In a robot's two-motor gearbox, this gear collects both motors' torque onto an intermediate shaft. The shaft is a hexagon, 9.525 mm across flats. Measured along it from the inner ring of a 22 mm ball bearing, the next gear begins at 13 mm. Two 14-tooth pinions, module 1.25, 20 degrees, profile shift +0.3, drive it from axes 37.5 mm away, with teeth from 0 to 12 mm. Each brings up to 2.43 N m, in both directions, at up to 5,310 rpm; the reduction wanted is about 3.3:1. The greased chamber has a radius of 31 mm round the shaft, and only the bearing's inner ring may be touched. Yearly need: four.

Reduction and centre distance agree on 46 teeth: 46/14 = 3.29, and 1.25 × 60 / 2 = 37.5 mm. A shift of −0.3 balances the pinions' +0.3. The tips then measure 59.25 mm, 1.4 mm clear of the chamber wall.

Each tooth carries 2.43 / 0.00875 = 278 N. On a 10 mm face that is about 278 / (10 × 1.25 × 0.35) = 64 MPa, which 7075-T6 bears easily at a third of steel's weight. The blank is turned, hobbed, and broached to a hexagon of 9.575 mm, a sliding fit.

The teeth run from 1.5 to 11.5 mm, inside the pinions' width. The 14 mm hub projects 1.5 mm at each end: it keeps the toothed disc off the bearing's outer ring on one side and meets the next gear on the other. At the hexagon's corners the hub is still 1.5 mm thick.

CAD program (CadQuery, mm):

```python
"""Cluster wheel."""

import math
import cadquery as cq

SMALL_HEX = 9.525
HEX_PLAY = 0.05
BACKLASH = 0.12
CLUSTER_WHEEL = dict(module=1.25, teeth=46, shift=-0.3, face=(1.5, 11.5), length=13, hub=14)


def polar(r, angle):
    return r * math.cos(angle), r * math.sin(angle)


def gear(module, teeth, shift, face, length, hub):
    """A spur gear on its hub, 20 degree involute, a tooth on +x; not yet bored."""
    pressure, r = math.radians(20), module * teeth / 2
    base, tip, root = r * math.cos(pressure), r + module * (1 + shift), r - module * (1.25 - shift)
    involute = lambda a: math.tan(a) - a
    half = lambda at: (math.pi / 2 + 2 * shift * math.tan(pressure) - BACKLASH / module) / teeth + involute(pressure) - involute(math.acos(min(base / at, 1)))
    start, step = max(base, root), 2 * math.pi / teeth
    middle = (start + tip) / 2

    wheel = cq.Workplane("XY", origin=(0, 0, face[0])).moveTo(*polar(root, -half(start)))
    for k in range(teeth):
        a = k * step
        if root < base:
            wheel = wheel.lineTo(*polar(base, a - half(base)))
        wheel = (
            wheel
            .threePointArc(polar(middle, a - half(middle)), polar(tip, a - half(tip)))
            .threePointArc(polar(tip, a), polar(tip, a + half(tip)))
            .threePointArc(polar(middle, a + half(middle)), polar(start, a + half(start)))
        )
        if root < base:
            wheel = wheel.lineTo(*polar(root, a + half(base)))
        wheel = wheel.threePointArc(polar(root, a + step / 2), polar(root, a + step - half(start)))
    wheel = wheel.close().extrude(face[1] - face[0])

    if face[1] - face[0] < length:
        wheel = wheel.union(cq.Workplane("XY").circle(hub / 2).extrude(length))
    return wheel


body = gear(**CLUSTER_WHEEL)
flats = SMALL_HEX + HEX_PLAY

hexagon = cq.Workplane("XY").polygon(6, flats / math.cos(math.pi / 6)).extrude(200, both=True)

result = body.cut(hexagon)
```
